On top of a sea-going drone, a computer 110 x 66 x 32 mm stands on a flat metal hatch and needs a weatherproof cover, to IP55. Take the middle of the cover's footprint as the datum, on the hatch's surface. The computer's centre is then at y = −10 mm. M4 screws come up through the hatch at (±68, ±45) and reach 6.8 mm above it. A foam seal 2 mm thick lies under the cover's edge and should close to 1.4 mm. A panel socket with an M12 thread goes through the right-hand wall at y = −30, 26 mm up. A column stands in front, its nearest face at y = −57. Loads are only wind and handling. Twenty a year.

With light loads and twenty a year, the cover is printed in PA12 powder. It needs no draft, and bosses, feet and socket hole come in one piece.

It is 156 x 110 mm in plan and 100 mm high, with 2 mm walls. The front face is 2 mm clear of the column. Vertical corners have a 14 mm radius and the top edge 12 mm.

A 13 mm boss in each corner takes a melted-in M4 insert, in a hole 8 mm deep for the 6.8 mm of screw. Under each boss a 9 mm foot reaches 1.4 mm below the wall. The feet stand on the hatch and set the seal's squeeze. They also carry the screws' preload straight into the metal. That matters because each boss joins the corner wall over only about 4 mm of width. The socket's hole is 12.2 mm.

The model, in FreeCAD:

```python
"""Housing."""

import FreeCAD as App
import Part
from FreeCAD import Vector

GLAND_HOLE = 12.2
INSERT_HOLE = 5
STOP_D = 9
COVER_SET = 1.4
HOUSING, HOUSING_CORNER, HOUSING_Y, PRINT_WALL = (156, 110, 100), 14, 10, 2
HOUSING_SCREWS = [(x, y) for x in (-68, 68) for y in (-45, 45)]
VIDEO_GLAND = (-20, 26)


def rod(d, start, end):
    way = Vector(*end) - Vector(*start)
    return Part.makeCylinder(d / 2, way.Length, Vector(*start), way)


def hole(part, d, start, end):
    return part.cut(rod(d, start, end))


def holes(part, d, spots, low, high):
    for spot in spots:
        part = hole(part, d, (*spot, low), (*spot, high))
    return part


def slab(size, low, high):
    """A rounded rectangle (width, length, corner radius), extruded."""
    width, length, corner = size
    box = Part.makeBox(width, length, high - low, Vector(-width / 2, -length / 2, low))
    upright = [e for e in box.Edges if abs(e.CenterOfMass.z - (low + high) / 2) < 0.01]
    return box.makeFillet(corner, upright)


def cover_feet(part, spots):
    """They stand on the hatch inside the gasket, and take the inserts."""
    feet = [rod(STOP_D, (*spot, 0), (*spot, COVER_SET)) for spot in spots]
    part = part.multiFuse(feet).removeSplitter()
    return holes(part, INSERT_HOLE, spots, 0, 8)


w, l, h = HOUSING
forms = []
for wall in (0, PRINT_WALL):
    form = slab((w - 2 * wall, l - 2 * wall, HOUSING_CORNER - wall), COVER_SET, h - wall)
    top = [e for e in form.Edges if abs(e.CenterOfMass.z - (h - wall)) < 0.01]
    forms.append(form.makeFillet(12 - wall, top))
housing = forms[0].cut(forms[1])

bosses = [Part.makeCylinder(6.5, 11, Vector(*spot, COVER_SET)) for spot in HOUSING_SCREWS]
housing = housing.multiFuse(bosses).removeSplitter()
housing = hole(housing, GLAND_HOLE, (0, VIDEO_GLAND[0] - HOUSING_Y, VIDEO_GLAND[1]), (w, VIDEO_GLAND[0] - HOUSING_Y, VIDEO_GLAND[1]))
housing = cover_feet(housing, HOUSING_SCREWS)

result = housing
Part.show(result)
```
